Please design the lower body of a pool robot that works flooded; 20,000 a year. Datum: robot centre, pool floor z = 0, x along the rollers.

- Rollers: 90 mm across, 322 long, axes at y ±156, z 45. Their bushes need 22 mm seats ending at x ±177.
- Sealed motor unit: 275 × 76 mm, lowered from above. Feet at (±100, ±24), z 16; shafts leave along x at z 67, each in a round-footed bearer 38 mm wide that you must hold.
- Belt idlers: eccentric sleeves with 11 mm hexagon holes, at y ±40.5, z 70, x 168 to 189.
- Side covers: screwed at x ±188, at (y, z) = (±112, 97) and (±90, 48). Their sockets hold the idler posts by 9 mm noses, x 189 to 195.
- Upper shell: skirt at z 96; screw bosses end at (±148, ±80), z 186.
- Filter baskets: skirts fit over collars round 160 × 22 mm intakes at y ±74.5.
- Drain flaps: two, which shut the drain from below against the pump's suction; screwed at (±117, ±40.5).
- Drain rollers: 20 mm across, 24 long, in the floor at (±52, 0), on 4 × 40 mm pins along x at z 15.
- Nose floats: 250 × 36 × 32 mm, over the rollers from z 99 up, screwed at (±90, ±144).

Lifted full, it hangs from the shell with up to 250 N. At least 6,000 mm² of floor openings must drain it, none wider than 10 mm.

One ABS moulding carries everything, so rollers, belts and motor unit share one reference. It is a tub with 3 mm walls, its floor 13 mm above the pool's, between two side plates that reach out to the roller axes. A core forms the bay. Slides form the plates' outsides with their bush seats, hexagon idler posts and cover bosses.

A slot open at the top of each plate lets the motor unit drop in with its shafts in place. Ribs stand behind the idler posts, where the belts pull.

Four hollow posts rise to the shell. A screwdriver reaches their screws from below, and each carries about 250 / 4 = 63 N. A notch in each top lets its air out.

Twenty slots of 32 × 10 mm give 6,330 mm² of drain. But the floor ribs dam a puddle under each basket, 10 mm deep and about 60 ml, that no slot reaches. Before the chassis is made, each of the four ribs at x ±108 needs a gap 6 mm wide down to the floor, at y ±56; the model still lacks these gaps. A deck at z 96 to 99 closes the shell's skirt over the rollers.

CAD program (build123d, mm):

```python
"""Chassis."""

import math
from functools import cache
from build123d import *

BOTH = (-1, 1)
WALL = 3
DRAFT = 1
CORNER, ROOT = 0.5, 0.25  # inside radii as shares of the wall: between two walls, and at the root of a rib or boss
PILOT, CLEAR, BOSS_D = 3.3, 4.6, 8.6
SKIRT_Z, CROWN_Z = 96, 226
SKIRT = [(x, y, SKIRT_Z) for x, y in ((0, 191), (61, 188), (124, 176), (168, 155), (169.5, 130), (169.5, 60), (169.5, 0))]
WAIST = [(0, 183, 121), (60, 180, 125), (120, 171, 141), (154, 150, 163), (162, 117, 180), (165, 56, 207), (165, 0, 212)]
SHOULDER = [(0, 171, 146), (58, 168, 150), (114, 160, 165), (143, 139, 186), (149, 107, 203), (150, 53, 222), (150, 0, 225)]
VALLEY = [(0, 145, 182), (45, 142, 184), (85, 134, 190), (107, 120, 201), (113, 90, 215), (115, 46, 228), (116, 0, 231)]
RIDGE_FOOT = [(0, 140, 197), (40, 138, 199), (74, 131, 202), (92, 121, 207), (97, 90, 222), (103, 46, 234), (104, 0, 236)]
RIDGE_OUTER = [(0, 135, 207), (38, 133, 208), (69, 126, 211), (84, 117, 215), (88, 88, 228), (93, 46, 239), (94, 0, 241)]
RIDGE_INNER = [(0, 110, 221), (28, 108, 222), (52, 103, 223), (64, 98, 225), (68, 73, 232), (71, 42, 239), (72, 0, 240)]
PANEL = [(0, 94, 221), (25, 92, 221), (45, 89, 222), (55, 86, 223), (56, 66, 230), (59, 41, 235), (60, 0, 236)]
CROWN = [(x, y, CROWN_Z) for x, y in ((0, 60), (14, 60), (26, 58), (33, 55), (35, 42), (40, 22), (41, 0))]
CREASES = [SKIRT, WAIST, SHOULDER, VALLEY, RIDGE_FOOT, RIDGE_OUTER, RIDGE_INNER, PANEL, CROWN]
FACETS = [((151, 0, 223), (165, -25, 207), (165, 25, 207), (168, 0, 166)),
          ((150, 50, 219), (164, 29, 207), (163, 69, 198), (168, 52, 166)),
          ((146, 101, 202), (163, 73, 196), (156, 125, 175), (167, 104, 138))]
POST_X, POST_Y, POST_Z = 148, 80, 186
POSTS = [(sx * POST_X, sy * POST_Y) for sx in BOTH for sy in BOTH]
ROLLER_Y = 156
ROLLER_Z = 45
BUSH_D = 22
BUSH_SEAT_X = 177
LUG_W = 3
BELT_X = 169
BELT_W = 16
DRIVE_Z = 67
IDLER_Y = 42
IDLER_Z = 70
ECCENTRIC = 1.5
POST_AF = 11
PLATE_RIB_X = 168.3
IDLER_POST_Y, POST_NOSE_D, POST_NOSE_L = IDLER_Y - ECCENTRIC, 9, 6  # the side cover holds each post by its nose
IDLER_END = BELT_X + BELT_W + 3.8
IDLER_POSTS = [(s * IDLER_POST_Y, IDLER_Z) for s in BOTH]
COVER_SCREWS = [(s * y, z) for s in BOTH for y, z in ((112, 97), (90, 48))]
COVER_SEAT_X = 188
FLOOR_Z, TUB_FOOT_Y, TUB_TOP_Y, SIDE_X, EAR_R = 13, 97, 119, 165.5, 26
INTAKE_Y, INTAKE_L, INTAKE_W, INTAKE_H = 74.5, 160, 22, 9.2
DRAIN_X, DRAIN_SLOT, DRAIN_YS = 142, (32, 10), (6.25, 18.75, 31.25, 49.75, 62.25)
DRAIN_SCREW_X = 117
COLLAR_H = 1.3
DRAIN_AT = [(sx * DRAIN_SCREW_X, sy * IDLER_POST_Y) for sx in BOTH for sy in BOTH]
SLOT_R, GUSSET_X, FLOOR_RIB_X = 19, 143, 108  # the motor unit drops into a slot in each side plate
POST_BLEED_R, POST_BLEED = 6, (4, 3)  # the hollow posts flood: their air leaves beside the screws' heads
NOSE_FLOAT, NOSE_Y, NOSE_PEG_X = (250, 36, 32), 144, 90
SKID_X, SKID_D, SKID_L, SKID_PIN_D, SKID_PIN_L = 52, 20, 24, 4, 40
BOX_FEET = [(sx * 100, sy * 24) for sx in BOTH for sy in BOTH]


def slope(angle):
    return math.tan(math.radians(angle))


def level(z, way=1):
    """A level plane that looks up or down."""
    return Plane((0, 0, z), (1, 0, 0), (0, 0, way))


def side(x, way=1):
    """An upright plane across the rollers that looks outward on the right (1) or on the left (-1)."""
    return Plane((way * x, 0, 0), (0, way, 0), (way, 0, 0))


def turned(*corners, on=Plane.XY, mode=Mode.ADD):
    """Revolves a section of (radius, height) corners about the plane's axis."""
    with BuildSketch(Plane(on.origin, on.x_dir, -on.y_dir)) as section:
        Polygon(*corners, align=None)
    return revolve(section.sketch, Axis(on.origin, on.z_dir), mode=mode)


def pins(plane, spots, d, length, draft=DRAFT, mode=Mode.ADD):
    """Round bosses or holes of diameter d on the plane, which narrow by their draft."""
    stand = (Align.CENTER, Align.CENTER, Align.MIN)
    with Locations(*[plane.location * Pos(*spot) for spot in spots]):
        if draft:
            return Cone(d / 2, d / 2 - length * slope(draft), length, align=stand, mode=mode)
        return Cylinder(d / 2, length, align=stand, mode=mode)


def holes(plane, spots, d, depth, draft=0):
    return pins(plane, spots, d, depth, draft, Mode.SUBTRACT)


def pilots(plane, spots, depth, d=PILOT):
    """Cored holes for thread-forming screws."""
    return holes(plane, spots, d + 0.1, depth, 0.5)


def pad(plane, at, length, width, height, draft=DRAFT, radius=0, mode=Mode.ADD):
    """An oblong pad or pocket on the plane, which narrows by its draft."""
    with BuildSketch(plane) as outline:
        with Locations(at):
            RectangleRounded(length, width, radius) if radius else Rectangle(length, width)
    return extrude(outline.sketch, height, taper=draft, mode=mode)


def prism(plane, corners, length, draft=0, both=False, mode=Mode.ADD):
    with BuildSketch(plane) as outline:
        Polygon(*corners, align=None)
    return extrude(outline.sketch, length, dir=plane.z_dir, taper=draft, both=both, mode=mode)


def lying_in(plane, edges):
    """Those of the edges that lie in the plane."""
    return [edge for edge in edges if all(abs(plane.to_local_coords(edge @ t).Z) < 0.001 for t in (0, 0.3, 1))]


def roots(part, plane):
    """The edges round all that stands on the part's face in the plane."""
    return lying_in(plane, [edge for face in part.faces() for wire in face.inner_wires() for edge in wire.edges()])


def between(a, b, share):
    """The poles that lie a share of the way from one crease to another."""
    shares = share if isinstance(share, tuple) else [share] * len(a)
    return [Vector(p) + (Vector(q) - Vector(p)) * s for p, q, s in zip(a, b, shares)]


def raised(crease, rise):
    return [Vector(p) + Vector(0, 0, rise) for p in crease]


def flat(crease, z, size=1):
    return [Vector(Vector(p).X * size, Vector(p).Y * size, z) for p in crease]


def normals(lower, upper):
    """Outward normals of the band between two creases, pole by pole."""
    mid = between(lower, upper, 0.5)
    ways = [Vector(1, 0, 0), *(b - a for a, b in zip(mid, mid[2:])), Vector(0, -1, 0)]
    return [(Vector(q) - Vector(p)).cross(way).normalized() for p, q, way in zip(lower, upper, ways)]


def sunk(creases, depth):
    """The creases of the surface that lies depth under the given ones, mitred; the last stays level."""
    bands = [normals(a, b) for a, b in zip(creases, creases[1:])]
    moved = [[Vector(p) - (m + n) * (depth / (1 + m.dot(n))) for p, m, n in zip(crease, below, above)] for crease, below, above in zip(creases, bands[:1] + bands, bands)]
    return moved + [raised(creases[-1], -depth)]


def spline(poles):
    spans = len(poles) - 3
    return Edge.make_bspline(poles, [0] * 3 + list(range(spans + 1)) + [spans] * 3, 3)


def crease_halves(quarter):
    """The left and the right half of a crease that is symmetric both ways."""
    q = [Vector(p) for p in quarter]
    nose = (q[0] * 2 + q[1]) / 3
    poles = [Vector(0, nose.Y, nose.Z), nose, *q[1:]]
    poles += [Vector(p.X, -p.Y, p.Z) for p in poles[-2::-1]]
    return [spline([Vector(s * p.X, p.Y, p.Z) for p in poles]) for s in BOTH]


def sewn(faces):
    solid = Solid(Shell(faces))
    return solid if solid.volume > 0 else solid.fix()


def skin(creases, ring=False):
    """A solid ruled from crease to crease: level at both ends, or closed on itself as a ring."""
    lines = [crease_halves(c) for c in creases]
    pairs = zip(lines, lines[1:] + lines[:1] * ring)
    faces = [Face.make_surface_from_curves(p, q) for a, b in pairs for p, q in zip(a, b)]
    return sewn(faces + [Face(Wire(lines[k])) for k in (0, -1) if not ring])


def facet_cuts(depth):
    """Wedges that cut the V facets into both side walls."""
    wedges = []
    for k, corners in enumerate(FACETS):
        deep, left, right, tip = (Vector(p) for p in corners)
        run = (deep - tip).normalized()
        square = lambda p: (p - tip) - run * (p - tip).dot(run)
        start = tip - run * 14 - Vector(1.25 * depth, 0, 0)
        wedge = Solid.extrude(Face(Wire.make_polygon([start, start + square(left) * 1.6, start + Vector(40, 0, 0) - run * (40 * run.X), start + square(right) * 1.6])), run * ((deep - tip).length + 30))
        pair = [wedge, wedge.mirror(Plane.XZ)] if k else [wedge]
        wedges += pair + [w.mirror(Plane.YZ) for w in pair]
    return wedges


@cache
def shell_form(depth=0):
    """The solid outer form of the shell, or what lies depth under its surface."""
    creases = sunk(CREASES, depth)
    form = skin([flat(creases[0], SKIRT_Z - bool(depth)), *creases[1:]])
    for wedge in facet_cuts(depth):
        form = form.cut(wedge)
    return form


TUB_SIDE = math.degrees(math.atan2(TUB_TOP_Y - TUB_FOOT_Y, SKIRT_Z - FLOOR_Z))
PLATE_X = SIDE_X - WALL


def tub_section(depth, top):
    """The tub across the rollers, or what lies depth inside it."""
    foot, wall = FLOOR_Z + depth, depth / math.cos(math.radians(TUB_SIDE))
    half = [(TUB_FOOT_Y - wall + (z - FLOOR_Z) * slope(TUB_SIDE), z) for z in (foot, top)]
    return half + [(-y, z) for y, z in half[::-1]]


def plate_wedge(top_x, foot_x, top=110):
    """What lies between the side plates, with their draft."""
    return [(-foot_x, 0), (foot_x, 0), (top_x, top), (-top_x, top)]


def slot_outline(grow=0, top=SKIRT_Z + WALL):
    """The slot in a side plate, round under the drive shaft and flared toward the top."""
    r = SLOT_R + grow
    flare = (top - DRIVE_Z) * slope(2)
    with BuildSketch() as slot:
        with BuildLine():
            ThreePointArc((-r, DRIVE_Z), (0, DRIVE_Z - r), (r, DRIVE_Z))
            Polyline((r, DRIVE_Z), (r + flare, top), (-r - flare, top), (-r, DRIVE_Z))
        make_face()
    return slot.sketch


def post_bleeds(mode):
    """A notch in the top of each post, down to its bore."""
    for x, y in POSTS:
        pad(level(POST_Z - WALL), (x - math.copysign(POST_BLEED_R, x), y), *POST_BLEED, 2 * WALL, -DRAFT, mode=mode)


deck_top, floor_top = SKIRT_Z + WALL, FLOOR_Z + WALL
rollers = [(s * ROLLER_Y, ROLLER_Z) for s in BOTH]
noses = [(sx * NOSE_PEG_X, sy * NOSE_Y) for sx in BOTH for sy in BOTH]
in_floor = level(floor_top - 1)
with BuildPart() as ribs:
    for sy in BOTH:
        pad(in_floor, (0, sy * IDLER_POST_Y), 2 * PLATE_X + 2, 3, 11, 0.5)
        for sx in BOTH:
            pad(in_floor, (sx * FLOOR_RIB_X, sy * (IDLER_POST_Y + 35)), 2.4, 70, 13)
            pad(in_floor, (sx * (GUSSET_X + PLATE_X + 2) / 2, sy * IDLER_POST_Y), PLATE_X + 2 - GUSSET_X, 3, SKIRT_Z - floor_top + 1, 0.5)  # behind each idler
    prism(side(0), tub_section(WALL / 2, 110), SIDE_X, both=True, mode=Mode.INTERSECT)
with BuildPart() as bay:
    prism(side(0), tub_section(WALL, 110), SIDE_X, both=True)
    prism(Plane.XZ, plate_wedge(PLATE_X + 0.3, PLATE_X - 0.7), 200, both=True, mode=Mode.INTERSECT)
    fillet(bay.edges().filter_by_position(Axis.Z, FLOOR_Z, SKIRT_Z), CORNER * WALL)
with BuildPart() as outside:  # the room round tub and deck, between the side plates
    prism(Plane.XZ, plate_wedge(PLATE_X - 0.7, PLATE_X + 0.3), 200, both=True)
    pad(level(SKIRT_Z), (0, 0), 400, 400, WALL, 0, mode=Mode.SUBTRACT)
    prism(side(0), tub_section(0, SKIRT_Z), SIDE_X, both=True, mode=Mode.SUBTRACT)
    fillet(lying_in(level(FLOOR_Z), outside.edges().filter_by(Axis.X)), (1 + CORNER) * WALL)
    fillet(outside.edges().filter_by_position(Axis.Y, -TUB_TOP_Y - 1, TUB_TOP_Y + 1).filter_by_position(Axis.Z, FLOOR_Z + 2 * WALL, SKIRT_Z), CORNER * WALL)
with BuildPart() as chassis:
    with BuildSketch(side(0)):
        Polygon((TUB_FOOT_Y, FLOOR_Z), (ROLLER_Y + 3, ROLLER_Z - EAR_R + 0.2), (ROLLER_Y + 16, ROLLER_Z + 20.4), (128, deck_top), (-128, deck_top), (-ROLLER_Y - 16, ROLLER_Z + 20.4), (-ROLLER_Y - 3, ROLLER_Z - EAR_R + 0.2), (-TUB_FOOT_Y, FLOOR_Z), align=None)
        with Locations(*rollers):
            Circle(EAR_R)
        with Locations(*COVER_SCREWS[::2]):
            Circle(5.2)
    extrude(amount=SIDE_X, both=True)
    add(outside.part, mode=Mode.SUBTRACT)
    with BuildPart():  # the skirt closes on the deck's edge
        pad(level(SKIRT_Z), (0, 0), 400, 400, WALL, 0)
        add(shell_form(WALL + 0.15), mode=Mode.INTERSECT)
    add(bay.part, mode=Mode.SUBTRACT)
    add(ribs.part)
    fillet([edge for edge in chassis.edges(Select.NEW) if edge.length > 2 * WALL], ROOT * WALL)
    with BuildPart():
        for x, y in POSTS:  # a driver reaches the shell's screws from below, between the rollers
            turned((0, floor_top - 1), (10.3, floor_top - 1), (7.3, POST_Z + 2), (5.4, POST_Z + 2), (4.5, POST_Z), (0, POST_Z), on=Plane((x, y, 0)))
        for s in BOTH:  # the intakes' collars and the drain rollers' wells
            pad(in_floor, (0, s * INTAKE_Y), INTAKE_L + 5, INTAKE_W + 5, INTAKE_H + 1, radius=5)
            pad(in_floor, (s * SKID_X, 0), SKID_L + 7, SKID_D + 8, 14, radius=3)
    fillet(chassis.edges(Select.NEW), ROOT * WALL)
    holes(level(FLOOR_Z), POSTS, 15.2, POST_Z - WALL - FLOOR_Z, DRAFT)
    holes(level(POST_Z - WALL), POSTS, CLEAR, WALL)
    post_bleeds(Mode.SUBTRACT)
    for s in BOTH:
        pad(level(FLOOR_Z), (0, s * INTAKE_Y), INTAKE_L + 0.4, INTAKE_W + 0.4, WALL + INTAKE_H, radius=2.8, mode=Mode.SUBTRACT)
        keepers = [(s * SKID_X + k * (SKID_PIN_L / 2 + 4), 0) for k in BOTH]  # the slots of the drain roller's pin, and the bosses of the keeping screws
        pad(level(floor_top), (s * SKID_X, 0), SKID_PIN_L + 6, 9, 3.6)
        pins(level(floor_top), keepers, BOSS_D, 11.5)
        pad(level(FLOOR_Z), (s * SKID_X, 0), SKID_L + 1.4, SKID_D + 2.6, 13.2, radius=1, mode=Mode.SUBTRACT)
        pad(level(FLOOR_Z), (s * SKID_X, 0), SKID_PIN_L + 0.6, SKID_PIN_D + 0.2, SKID_PIN_D + 0.1, mode=Mode.SUBTRACT)
        pilots(level(FLOOR_Z), keepers, 12.6)
    pins(level(floor_top), DRAIN_AT, BOSS_D, 10.5)
    pins(level(FLOOR_Z - COLLAR_H), [*DRAIN_AT, (0, 0)], BOSS_D - 0.6, COLLAR_H, 0)  # the flaps' collars, and a pad for the sprue
    pilots(level(FLOOR_Z - COLLAR_H), DRAIN_AT, 12.8)
    with BuildSketch(level(FLOOR_Z)):
        with Locations(*[(sx * DRAIN_X, sy * y) for sx in BOTH for sy in BOTH for y in DRAIN_YS]):
            RectangleRounded(*DRAIN_SLOT, 2)
    extrude(amount=WALL, mode=Mode.SUBTRACT)
    holes(level(FLOOR_Z), BOX_FEET, CLEAR, WALL)
    pins(level(deck_top), noses, BOSS_D + 0.4, NOSE_FLOAT[2], 0.5)
    pilots(level(deck_top + NOSE_FLOAT[2], -1), [(x, -y) for x, y in noses], NOSE_FLOAT[2])
    for s in BOTH:
        face = side(SIDE_X, s)
        pins(face, rollers, BUSH_D + 6.4, BUSH_SEAT_X - SIDE_X)
        pins(face, COVER_SCREWS[1::2], BOSS_D + 0.4, COVER_SEAT_X - SIDE_X)
        for y, z in IDLER_POSTS:
            pad(face, (y, 56), 2.4, 76, PLATE_RIB_X - SIDE_X)
            pad(face, (y * 1.4, z), 66, 2.4, PLATE_RIB_X - SIDE_X)
        fillet([edge for edge in roots(chassis, face) if edge.center().Z < SKIRT_Z - 1], ROOT * WALL)
        holes(side(BUSH_SEAT_X, s).reverse(), [(y, -z) for y, z in rollers], BUSH_D + 0.1, 16, 0.5)
        for y, z in rollers:
            pad(side(BUSH_SEAT_X - LUG_W - 0.3, s), (y, z + BUSH_D / 2 + 1.5), LUG_W + 0.2, 6, 4, -DRAFT, mode=Mode.SUBTRACT)
        pins(face, COVER_SCREWS[::2], BOSS_D + 0.4, COVER_SEAT_X - SIDE_X)
        holes(side(SIDE_X + 1, s), COVER_SCREWS, PILOT, COVER_SEAT_X - SIDE_X, -0.25)
        for y, z in IDLER_POSTS:
            r = POST_NOSE_D / 2
            turned((0, 0), (r, 0), (r - 0.06, POST_NOSE_L - 0.6), (r - 0.6, POST_NOSE_L), (0, POST_NOSE_L), on=side(IDLER_END, s).shift_origin((s * IDLER_END, s * y, z)))
        with BuildSketch(face):
            with Locations(*IDLER_POSTS):
                RegularPolygon(POST_AF / 2, 6, major_radius=False)
        extrude(amount=IDLER_END - SIDE_X, taper=0.5)
        holes(side(SIDE_X + 1, s), IDLER_POSTS, 4.4, IDLER_END + POST_NOSE_L - SIDE_X, -0.5)
        extrude(side(PLATE_X - 2, s) * slot_outline(), 8, dir=(s, 0, 0), mode=Mode.SUBTRACT)

result = chassis.part
```
